Inner end of a drone arm that folds anticlockwise, seen from above. Datum: arm root; x runs out along the arm, mm.

- Fork: level slot, 8.04 high; the arm rises 2° from it. Slot wall 13 behind the fold axis; fork tips at x 31.
- Fold axis: vertical, x 12, 0.8 above the datum. Pin 5; two bushes, 6 outside, with 0.5 flanges.
- Stops: open and at 105° on the slot wall; on rear arms at 60° on a 3 mm pin, 9 behind the axis.
- Locking collar: M25 x 1.5, bore 20.5, lies at x 27–45 and backs off 7.5.
- Tube: 20 outside, from x 41; 2 mm cross pin at x 57.
- Lamp lead: from the tube to a 4.5 sleeve in the right flank, x 22.
- Loads at the axis: 30 N m upward, 15 sideways.
- 4,000 a year, outdoors.

Most of this piece is round, so it is turned from 7075-T6 bar. The blade, tail and cross holes are then milled.

The blade is 7 thick. With two bush flanges it fills the 8.04 slot to within 0.04. At the pin hole, 30 N m gives about 300 MPa, below the alloy's yield of roughly 500.

Behind the axis the tail has a heel on one side, which meets the slot wall when the arm is open. A shoulder meets the rear arms' stop pin at 60°. One shape therefore serves a front and a rear arm.

The 20 mm neck passes the collar's bore. The M25 thread runs from x 39 to 52.5, which holds the collar both home and backed off. The tube's socket is 20 deep and 20.2 in bore, for a bond line of 0.1, with a cross pin as back-up. A 4 mm way along the axis takes the lamp's lead.

The model, in OpenSCAD:

```openscad
// Right-hand tongue.

$fn = 96;
eps = 0.01;

FOLD_AT = 12;
SWEEP = 30;
DIHEDRAL = 2;
REAR_FOLD = 90 - SWEEP;
NECK_D = 20;
FORK_STOP = 13;
HINGE_Z = 0.8;
FORK_DOWEL_D = 3;
BUSH_D = 6;
BUSH_LEAD_IN = 0.5;
EDGE = 0.3;
BLADE_T = 7;
BLADE_END = 34;
TAIL_R = 6.5;
HEEL_V = 4;
TAIL_FILLET = 2.2;
LOCK_FROM = 27;
LOCK_TO = 45;
LOCK_THREAD = 25;
LOCK_PITCH = 1.5;
LOCK_TURNS = 5;
CONE_L = 4.5;
LOCK_TRAVEL = LOCK_TURNS * LOCK_PITCH;
THREAD_FROM = LOCK_FROM + CONE_L + LOCK_TRAVEL;
THREAD_TO = LOCK_TO + LOCK_TRAVEL;
TUBE_FROM = 41;
SOCKET_D = 23;
SOCKET_BORE = 20.2;
SOCKET_DEPTH = 20;
SOCKET_MOUTH = TUBE_FROM + SOCKET_DEPTH;
TONGUE_WAY = 4;
LEAD_EXIT = 22;
LEAD_D = 4.5;
DOWEL_SEAT = 1.98;
DOWELS = [57, 121];

LEVEL = [0, DIHEDRAL, 0];  // the root as its arm sees it: hinge and chassis stay level while the arm rises
TONGUE_PROFILE = [
    [SOCKET_D / 2 - EDGE, SOCKET_MOUTH],
    [SOCKET_D / 2, SOCKET_MOUTH - EDGE],
    [SOCKET_D / 2, THREAD_TO],
    [LOCK_THREAD / 2, THREAD_TO - 1],
    [LOCK_THREAD / 2, THREAD_FROM + 1],
    [LOCK_THREAD / 2 - 1, THREAD_FROM],
    [NECK_D / 2, THREAD_FROM]
];

half = BLADE_T / 2;
back = FOLD_AT - FORK_STOP - 0.5;

// Breaks the mouth of a hole at 45 degrees. The mouth is at z = 0, the hole below it.
module lead_in(d, size = EDGE) {
    translate([0, 0, -size - eps])
        cylinder(h = size + 2 * eps, r1 = d / 2 - eps, r2 = d / 2 + size + eps);
}

// Revolves [radius, x] points about the arm's axis.
module along_arm(profile) {
    rotate([0, 90, 0])
        rotate_extrude()
            polygon(profile);
}

// About the fold axis. The heel meets the fork's wall when the arm is open;
// the shoulder meets the stop pin when a rear arm is folded.
module tail_plan() {
    edge = NECK_D / 2 + 1;
    shoulder = [for (r = [2, edge + 1]) [
        -r * cos(REAR_FOLD) + FORK_DOWEL_D / 2 * sin(REAR_FOLD),
        r * sin(REAR_FOLD) + FORK_DOWEL_D / 2 * cos(REAR_FOLD)
    ]];
    offset(r = -TAIL_FILLET) offset(delta = TAIL_FILLET)
        difference() {
            union() {
                polygon([
                    [1, -edge], [1, shoulder[1][1]], shoulder[1], shoulder[0],
                    [-1, -HEEL_V], [-FORK_STOP, -HEEL_V], [-FORK_STOP, -edge]
                ]);
                circle(TAIL_R);
            }
            translate([1, -edge]) square([edge, 2 * edge]);
        }
}

// All that is cut away around the blade and its tail.
module waste() {
    difference() {
        translate([-NECK_D, -NECK_D, -NECK_D])
            cube([NECK_D + BLADE_END - FOLD_AT, 2 * NECK_D, 2 * NECK_D]);
        translate([0, -NECK_D - eps, -half])
            cube([BLADE_END, 2 * (NECK_D + eps), BLADE_T]);
        translate([0, 0, -half])
            linear_extrude(height = BLADE_T) tail_plan();
    }
}

difference() {
    along_arm(concat([[0, SOCKET_MOUTH]], TONGUE_PROFILE, [[NECK_D / 2, back], [0, back]]));

    // Tube socket
    translate([TUBE_FROM, 0, 0]) rotate([0, 90, 0])
        cylinder(h = SOCKET_DEPTH + eps, d = SOCKET_BORE);
    translate([SOCKET_MOUTH, 0, 0]) rotate([0, 90, 0])
        lead_in(SOCKET_BORE, 0.5);

    // Way for the lead
    translate([LEAD_EXIT, 0, 0]) rotate([0, 90, 0])
        cylinder(h = TUBE_FROM - LEAD_EXIT + eps, d = TONGUE_WAY);

    // Dowel seat
    translate([DOWELS[0], 0, 0]) rotate([90, 0, 0])
        cylinder(h = 2 * SOCKET_D, d = DOWEL_SEAT, center = true);

    rotate(LEVEL) translate([FOLD_AT, 0, HINGE_Z]) {
        waste();

        // Hinge bush
        cylinder(h = BLADE_T + 2 * eps, d = BUSH_D, center = true);
        for (side = [0, 1])
            mirror([0, 0, side]) translate([0, 0, half])
                lead_in(BUSH_D, BUSH_LEAD_IN);

        // Lead exit
        translate([LEAD_EXIT - FOLD_AT, LEAD_D / 2, 0]) rotate([90, 0, 0])
            cylinder(h = NECK_D + LEAD_D / 2, d = LEAD_D);
    }
}
```
